Behind the parachute on a drone's deck stands a telemetry radio in a plastic cover, under 0.1 kg together, and this piece holds the cover's rear. Take as datum the deck's top and the cover's flat rear face, x forward: the deck has M3 holes at x 10 and 25 mm on the centre line, the cover begins 46 mm up and takes 2.9 mm screws from behind at 56 and 74 mm, and the parachute's pedestal stands 51 mm ahead. Allow for 10 N fore and aft, 100 mm up, in rough landings. One goes on each of 120 aircraft a year.

Two flat faces at right angles, with two holes in each, make this a bent strip: 1.9 mm 5052-H32, laser-cut and bent once. This alloy takes the 3 mm inside radius without cracking, which a hard 7075 sheet would not.

The upright stands behind the cover, its front face on the datum. It is 82 mm high, 8 mm above the top screw. The foot points forward under the cover and is 32 mm long, 7 mm past its front screw and well short of the pedestal. The rear deck screw, 10 mm from the upright, has its head clear of the bend.

Width is 24 mm. If the bracket took the whole 10 N alone, bending just above the bend would be 10 x 95 = 950 N mm. The section modulus is 24 x 1.9² / 6 = 14.4 mm³, so the stress is 66 MPa, about a third of yield.

All holes are 3.4 mm, and the free corners are rounded to 3 mm.

CAD program (build123d, mm):

```python
"""Radio bracket. The upright's inner face lies on x = 0, the foot points to +x."""

from build123d import *

CLEAR = {2: 2.4, 2.5: 2.9, 3: 3.4, 4: 4.5, 5: 5.5}
BRACKET_T = 1.9
BRACKET_W = 24
BRACKET_FOOT = 32
BRACKET_H = 82
BRACKET_BEND = 3
BRACKET_CORNER, BRACKET_FEET, COVER_SCREWS, COVER_Z = 3, (10, 25), (10, 28), 46
HANGING = (Align.CENTER, Align.CENTER, Align.MAX)


def radial(radius, angle, z):
    """A place at this radius, angle and height, its z pointing outward."""
    return Rot(0, 0, angle) * Pos(radius, 0, z) * Rot(0, 90, 0)


def bore(d, depth):
    """A hole down from each current location."""
    Cylinder(d / 2, depth, align=HANGING, mode=Mode.SUBTRACT)


with BuildPart() as bracket:
    with BuildSketch(Plane.XZ) as section:
        Polygon((-BRACKET_T, 0), (BRACKET_FOOT, 0), (BRACKET_FOOT, BRACKET_T), (0, BRACKET_T), (0, BRACKET_H), (-BRACKET_T, BRACKET_H), align=None)
        fillet(section.vertices().sort_by_distance((0, BRACKET_T, 0))[0], BRACKET_BEND)
        fillet(section.vertices().sort_by_distance((-BRACKET_T, 0, 0))[0], BRACKET_BEND + BRACKET_T)
    extrude(amount=BRACKET_W / 2, both=True)
    fillet(bracket.edges().filter_by(Axis.Z).group_by(Axis.X)[-1] + bracket.edges().filter_by(Axis.X).group_by(Axis.Z)[-1], BRACKET_CORNER)
    with Locations(*[(x, 0, BRACKET_T) for x in BRACKET_FEET]):
        bore(CLEAR[3], BRACKET_T)
    with Locations(*[radial(0, 0, COVER_Z + z) for z in COVER_SCREWS]):
        bore(CLEAR[3], BRACKET_T)

result = bracket.part
```
